A robot's depth camera must look past the gripper at the work. Design its holder, 400 a year. The datum is the centre of the tool face; forward is away from the robot.
- Tool face: 63 mm across, with four M6 on a 50 mm circle at 45° to the camera's direction, and a 6 mm pin on that circle toward the camera.
- A gripper coupling, 75 mm across, is screwed on in front. Its 31.5 mm pilot must reach the tool face's recess.
- Behind the face, from 6.5 mm back, is a body 95.6 mm across; it must stay clear.
- Camera: 90 × 25 × 25 mm, looking forward, with two M3 threads 45 mm apart in its back. Its middle is at least 110 mm off the axis, and its front at most 15 mm ahead of the tool face.
- The gripper may move forward by 10 mm at most.
- A knock of 300 N at the camera must not bend it.

The holder is clamped between tool face and coupling, so it needs no screws of its own there. It then has to step back, because a 25 mm camera on a flat plate would stand too far forward.

One strip with two 45° bends does both. It starts bending 50 mm from the axis, outside the tool body, and drops 27 mm to a shelf. The camera's middle lies 123 mm out and its front 5.9 mm ahead of the tool face.

The plate is 7.94 mm thick and 84 mm wide. A 300 N knock bends it at the tool face's rim, 92 mm away: 27,500 N mm / 883 mm³ = 31 MPa, far below yield. It moves the gripper forward by less than 8 mm.

I use 5052-H32 because it bends well; the inside radius of 12 mm is 1.5 times the thickness. The blank is laser cut, with a 32 mm hole for the pilot, then bent, tumbled to round the edges, and anodised.

CAD program (FreeCAD, mm):

```python
"""Camera bracket."""

import math
import FreeCAD as App
import Part
from FreeCAD import Vector

CLEAR = {2.5: 2.9, 3: 3.4, 4: 4.5, 5: 5.5, 6: 6.6, 8: 9, 10: 11, 12: 13.5}
FACE_BORE = 31.5
FACE_CIRCLE = 25
FACE_SCREW = 6
FACE_SCREWS = 4
BRACKET_T, BRACKET_R, BRACKET_BEND, BRACKET_BEND_R = 7.94, 42, 45, 12
BRACKET_FLAT, BRACKET_SLOPE, BRACKET_SHELF, BRACKET_CORNER = 50, 25, 46, 6  # straight lengths between the bends
CAMERA_PITCH = 45
CAMERA_IN = 13


def polar(r, angle):
    return r * math.cos(math.radians(angle)), r * math.sin(math.radians(angle))


def circle_of(r, count, start=0):
    return [polar(r, start + 360 * k / count) for k in range(count)]


def drill(shape, points, z, d, depth):
    return shape.cut([Part.makeCylinder(d / 2, depth, Vector(x, y, z)) for x, y in points])


def line(a, b):
    return Part.makeLine(a, b)


def arc(a, b, c):
    return Part.Arc(a, b, c).toShape()


FACE_HOLES = circle_of(FACE_CIRCLE, FACE_SCREWS, 45)
FACE_PIN_AT = polar(FACE_CIRCLE, 90)
BRACKET_MID = BRACKET_BEND_R + BRACKET_T / 2
BRACKET_RISE = 2 * BRACKET_MID * (1 - math.cos(math.radians(BRACKET_BEND))) + BRACKET_SLOPE * math.sin(math.radians(BRACKET_BEND))
SHELF_Y = BRACKET_FLAT + 2 * BRACKET_MID * math.sin(math.radians(BRACKET_BEND)) + BRACKET_SLOPE * math.cos(math.radians(BRACKET_BEND))
CAMERA_Y = SHELF_Y + BRACKET_SHELF - CAMERA_IN
CAMERA_SCREWS = [(x * CAMERA_PITCH / 2, CAMERA_Y) for x in (-1, 1)]


def make_profile():
    """Side view of the bent plate, a little longer than the plan at both ends."""
    x = -(BRACKET_R + 1)
    start = -BRACKET_R - 1
    end = SHELF_Y + BRACKET_SHELF + 1
    outer_r = BRACKET_BEND_R + BRACKET_T

    def bend_points(y, z, r):
        points = []
        for turn in (0, BRACKET_BEND / 2, BRACKET_BEND):
            dy, dz = polar(r, 90 - turn)
            points.append(Vector(x, y + dy, z + dz))
        return points

    # the first bend is centred below the plate, the second above it
    bend_z = -BRACKET_BEND_R
    back_z = -BRACKET_RISE + outer_r
    bend_top = bend_points(BRACKET_FLAT, bend_z, outer_r)
    bend_bottom = bend_points(BRACKET_FLAT, bend_z, BRACKET_BEND_R)
    back_top = bend_points(SHELF_Y, back_z, -BRACKET_BEND_R)
    back_bottom = bend_points(SHELF_Y, back_z, -outer_r)

    start_top = Vector(x, start, BRACKET_T)
    start_bottom = Vector(x, start, 0)
    end_top = Vector(x, end, BRACKET_T - BRACKET_RISE)
    end_bottom = Vector(x, end, -BRACKET_RISE)
    return Part.Face(Part.Wire([
        line(start_top, bend_top[0]),
        arc(*bend_top),
        line(bend_top[2], back_top[2]),
        arc(*reversed(back_top)),
        line(back_top[0], end_top),
        line(end_top, end_bottom),
        line(end_bottom, back_bottom[0]),
        arc(*back_bottom),
        line(back_bottom[2], bend_bottom[2]),
        arc(*reversed(bend_bottom)),
        line(bend_bottom[0], start_bottom),
        line(start_bottom, start_top),
    ]))


def make_plan():
    """Outline from above: round at the tool face, rounded corners at the shelf."""
    z = -50
    r, c = BRACKET_R, BRACKET_CORNER
    end = SHELF_Y + BRACKET_SHELF
    k = c * (1 - math.sqrt(0.5))
    h = r * math.sqrt(0.5)
    return Part.Face(Part.Wire([
        line(Vector(r, 0, z), Vector(r, end - c, z)),
        arc(Vector(r, end - c, z), Vector(r - k, end - k, z), Vector(r - c, end, z)),
        line(Vector(r - c, end, z), Vector(-r + c, end, z)),
        arc(Vector(-r + c, end, z), Vector(-r + k, end - k, z), Vector(-r, end - c, z)),
        line(Vector(-r, end - c, z), Vector(-r, 0, z)),
        arc(Vector(-r, 0, z), Vector(-h, -h, z), Vector(0, -r, z)),
        arc(Vector(0, -r, z), Vector(h, -h, z), Vector(r, 0, z)),
    ]))


def make_camera_bracket():
    """It lies on the tool face at z = 0 and steps back toward the wrist along +y."""
    bracket = make_profile().extrude(Vector(2 * (BRACKET_R + 1), 0, 0))
    bracket = bracket.common(make_plan().extrude(Vector(0, 0, 100)))
    bracket = drill(bracket, [(0, 0)], 0, FACE_BORE + 0.5, BRACKET_T)
    bracket = drill(bracket, [*FACE_HOLES, FACE_PIN_AT], 0, CLEAR[FACE_SCREW], BRACKET_T)
    bracket = drill(bracket, CAMERA_SCREWS, -BRACKET_RISE, CLEAR[3], BRACKET_T)
    return bracket


result = make_camera_bracket()
Part.show(result)
```
